The lid of a robot's connector box has two spare cable holes, which stay shut until a customer needs them. This part shuts them.

Measured from the point midway between the two holes:
- the holes are 16.5 mm across, 21 mm to each side along the lid;
- the lid has three 4.5 mm holes on the same line, at the middle and 42 mm to each side;
- across that line, a round cover comes within 17 mm on one side, and screw washers within 22 mm on the other.

The lid is 2 mm sheet, and its underside can be reached before it is fitted. Dust and light spray fall on it. There is no load. It must come off with hand tools. 1,200 are needed a year.

Nothing loads this part, so it is a flat strip of 2 mm DC01, the same thickness as the lid. It is laser-cut, tumbled and powder-coated.

At 26 mm wide it overlaps each cable hole by nearly 5 mm on both sides and stays 4 mm clear of the round cover. At 110 mm long it runs 13 mm past the outer screws. The corners are rounded to 3 mm, as hands reach across the lid.

Three 4.5 mm holes match the lid's and take M4 screws with nuts below. The middle screw sits between the two cable holes and keeps the strip from bowing up there. There is no gasket, so the joint sheds drips and coarse dust but is not tight.

The model, in FreeCAD:

```python
"""Blanking plate."""

import FreeCAD as App
import Part
from FreeCAD import Vector

CLEAR = {3: 3.4, 4: 4.5, 5: 5.5, 6: 6.6, 8: 9, 10: 11, 12: 13.5, 16: 17.5, 20: 22}
SHEET = 2


def disc(d, z0, z1, spots):
    return [Part.makeCylinder(d / 2, z1 - z0, Vector(x, y, z0)) for x, y in spots]


def block(w, h, z0, z1, r):
    box = Part.makeBox(w, h, z1 - z0, Vector(-w / 2, -h / 2, z0))
    corners = [
        e for e in box.Edges
        if abs(e.Vertexes[0].Z - e.Vertexes[-1].Z) > (z1 - z0) / 2
    ]
    return box.makeFillet(r, corners)


BLANK_SIZE = (26, 110)
BLANK_SCREWS = [(0, y) for y in (-42, 0, 42)]

plate = block(*BLANK_SIZE, 0, SHEET, r=3)
plate = plate.cut(disc(CLEAR[4], 0, SHEET, spots=BLANK_SCREWS))

result = plate
Part.show(result)
```
